At each end of a vertical slide's travel a rubber buffer, 10 mm across with an M4 x 10 stud, catches the slide, and this piece holds the buffer out from the column; one is needed above and one below, 400 a year. From the column's flat face the buffer's axis stands 32.5 mm out, and M5 screws 18 mm apart enter the column 13 mm below the piece's upper face. The slide weighs 1.7 kg and may arrive at 0.4 m/s with its motor still pushing 52 N, so 69 N can rest on the lower buffer; the buffer sits on top below and hangs underneath above, in solvent vapour.

The buffer should be hit end-on, so it needs a level shelf, and a plain angle bracket gives one. Stainless 304 stands the vapour without a coating.

The sheet is 3 mm thick and 32 mm wide. The resting 69 N bends the upright leg most at its two 5.5 mm screw holes: 69 x 31 = 2,140 N mm on 21 mm of remaining width gives 68 MPa. The steel yields at about 210 MPa, so a threefold force from the impact is allowed for, and the rubber takes the 0.14 J of motion.

The same 3 mm gives the buffer's M4 stud four turns of thread, so no nut is needed. The thread goes right through, and a buffer can be screwed in from above or below. That makes both stops one part.

The upright leg is 23 mm long and the shelf ends 5.5 mm beyond the buffer's axis, just past its edge.

The model, in CadQuery:

```python
"""Lift stop."""

import cadquery as cq

CLEAR = {3: 3.4, 4: 4.5, 5: 5.5, 6: 6.6}
COLUMN_Y = 84
STOP_W = 32
STOP_T = 3
STOP_FOOT = 23
STOP_SCREWS = 18
STOP_SCREW_Z = 13
LIFT_BUFFER_Y = 51.5
LIFT_BUFFER_D = 10

reach = LIFT_BUFFER_Y - COLUMN_Y
end = reach - LIFT_BUFFER_D / 2 - 0.5
bend = 2 * STOP_T

stop = (
    cq.Workplane("YZ")
    .moveTo(0, -STOP_FOOT)
    .lineTo(0, -bend)
    .tangentArcPoint((-bend, 0), relative=False)
    .lineTo(end, 0)
    .lineTo(end, -STOP_T)
    .lineTo(-bend, -STOP_T)
    .tangentArcPoint((-STOP_T, -bend), relative=False)
    .lineTo(-STOP_T, -STOP_FOOT)
    .close()
    .extrude(STOP_W / 2, both=True)
)

screws = (
    cq.Workplane("XZ")
    .pushPoints([(x, -STOP_SCREW_Z) for x in (-STOP_SCREWS / 2, STOP_SCREWS / 2)])
    .circle(CLEAR[5] / 2)
    .extrude(STOP_T)
)
buffer_hole = cq.Workplane("XY").center(0, reach).circle(4 / 2).extrude(-STOP_T)

result = stop.cut(screws).cut(buffer_hole)
```
